A prosthetic hand looks at objects through the back of the hand. This bracket holds its camera and the small processor board inside.

Datum: wrist axis at the forearm's end; x to the fingertips, y to the index side, z to the back of the hand.

The camera is a 14 mm round module. Its optical axis passes through (55.3, −6.6, 37.6) and leans 50° forward from z. The module's back lies 15 mm behind that point, and a flat cable, less than 9 mm wide, leaves it 3.5 mm off centre, on the wrist side. The processor board is 18 x 21 mm, centred at (25, −6.6) with its underside at z 13.5, and has M2 holes 8 mm to either side in y.

The hand's metal frame offers two M2 threads at (13, ±14.5), on a face at z 9, and a flat at z −2.5 around (37.5, −7).

Camera and board weigh 3 g each, so only knocks matter. Fifty a year.

The loads are a few grams, but the camera sits far out at an angle. Printing in PA12 gives the sloping arm and the tilted cup in one piece, without tooling.

A 2 mm deck lies on the frame's face at z 9 and takes the two M2 screws in 2.4 mm holes. Alone it would be a long springy tongue. A leg, 3.6 x 5 mm, therefore stands on the frame's flat at x 37.5, and from there an arm rises to the cup.

The cup is bored 14.2 mm, with 0.1 mm a side for glue, and has a 1.3 mm wall. It holds only the rear 3 mm of the module, enough to set its angle. Its 1.8 mm floor has a 1.6 x 9 mm slot for the flat cable.

Two posts, 5.8 mm across, lift the processor board to z 13.5. Their 3 mm holes take heat-set M2 inserts, since the board may be unscrewed more often than bare nylon threads would last.

The model, in FreeCAD:

```python
"""Camera carrier."""

import math

import FreeCAD as App
import Part
from FreeCAD import Vector

GLUE_GAP = 0.1
CAMERA_AT, CAMERA_TILT = (55.3, -6.6, 37.6), 50  # a point on the optical axis, 4 in front of the module; degrees forward from z
FLAT_CABLE_SLOT = (1.6, 9)
CAMERA_D, CAMERA_LENGTH, CAMERA_SUNK = 14, 11, 4  # the lens sees over the knuckles to 17 degrees under the forearm's line
CHASSIS_TOP = -2.5
WALL_X = 10
WALL_T = 5.5
WALL_TOP = 9
CARRIER_SCREWS = [(13, 14.5), (13, -14.5)]
CARRIER_T = 2
CARRIER_LEG = (37.5, -7)
VISION_AT = (25, -6.6, 13.5)
VISION_SCREW = 8
CAMERA = App.Placement(Vector(*CAMERA_AT), App.Rotation(Vector(0, 1, 0), CAMERA_TILT))


def rounded_outline(corners):
    """A face through (x, y) or (x, y, corner radius)."""
    points = [Vector(c[0], c[1], 0) for c in corners]
    pieces = []  # start, middle and end of each corner
    for i, (x, y, *radius) in enumerate(corners):
        point = points[i]
        if radius:
            r = radius[0]
            before = (points[i - 1] - point).normalize()
            after = (points[(i + 1) % len(points)] - point).normalize()
            half = before.getAngle(after) / 2
            reach = r / math.tan(half)
            middle = point + (before + after).normalize() * (r / math.sin(half) - r)
            pieces.append((point + before * reach, middle, point + after * reach))
        else:
            pieces.append((point, None, point))
    edges = []
    for i, (start, middle, end) in enumerate(pieces):
        edges.append(Part.LineSegment(pieces[i - 1][2], start).toShape())
        if middle is not None:
            edges.append(Part.Arc(start, middle, end).toShape())
    return Part.Face(Part.Wire(edges))


VISION_SCREWS = [(VISION_AT[0], VISION_AT[1] + side * VISION_SCREW) for side in (1, -1)]

back, (leg_x, leg_y) = CAMERA_SUNK + CAMERA_LENGTH, CARRIER_LEG
deck = rounded_outline([(WALL_X + 0.8, 16.6), (WALL_X + 0.8, -16.6), (20, -18), (32, -18, 2), (leg_x + 1.8, leg_y - 3), (leg_x + 1.8, leg_y + 3), (32, 5, 2), (WALL_X + 7, 5, 2), (WALL_X + WALL_T, 16.6)])
carrier = deck.translated(Vector(0, 0, WALL_TOP)).extrude(Vector(0, 0, CARRIER_T))

# leg that stands on the chassis and rises to the cup
leg_points = [(leg_x - 1.8, CHASSIS_TOP), (leg_x + 1.8, CHASSIS_TOP), (leg_x + 1.8, 15), (leg_x + 9.3, 22.9), (leg_x + 5.3, 27.4), (leg_x - 1.8, 20)]
leg_outline = Part.makePolygon([Vector(x, leg_y - 2.5, z) for x, z in leg_points + leg_points[:1]])
leg = Part.Face(leg_outline).extrude(Vector(0, 5, 0))

# cup for the camera
cup = Part.makeCylinder(CAMERA_D / 2 + 1.4, 4.8, Vector(0, 0, -back - 1.8)).transformed(CAMERA.toMatrix())
carrier = carrier.multiFuse([leg, cup]).removeSplitter()

pocket = Part.makeCylinder(CAMERA_D / 2 + GLUE_GAP, 10, Vector(0, 0, -back))
slot_x, slot_y = FLAT_CABLE_SLOT
slot = Part.makeBox(slot_x, slot_y, 3, Vector(-3.5 - slot_x / 2, -slot_y / 2, -back - 3))
carrier = carrier.cut(pocket.transformed(CAMERA.toMatrix()))
carrier = carrier.cut(slot.transformed(CAMERA.toMatrix()))

posts = [Part.makeCylinder(2.9, VISION_AT[2] - WALL_TOP, Vector(x, y, WALL_TOP)) for x, y in VISION_SCREWS]
carrier = carrier.multiFuse(posts)
for x, y in VISION_SCREWS:
    carrier = carrier.cut(Part.makeCylinder(3 / 2, VISION_AT[2] - WALL_TOP + 2, Vector(x, y, WALL_TOP - 1)))  # for M2 inserts
for x, y in CARRIER_SCREWS:
    carrier = carrier.cut(Part.makeCylinder(2.4 / 2, CARRIER_T + 2, Vector(x, y, WALL_TOP - 1)))

result = carrier.removeSplitter()
Part.show(result)
```
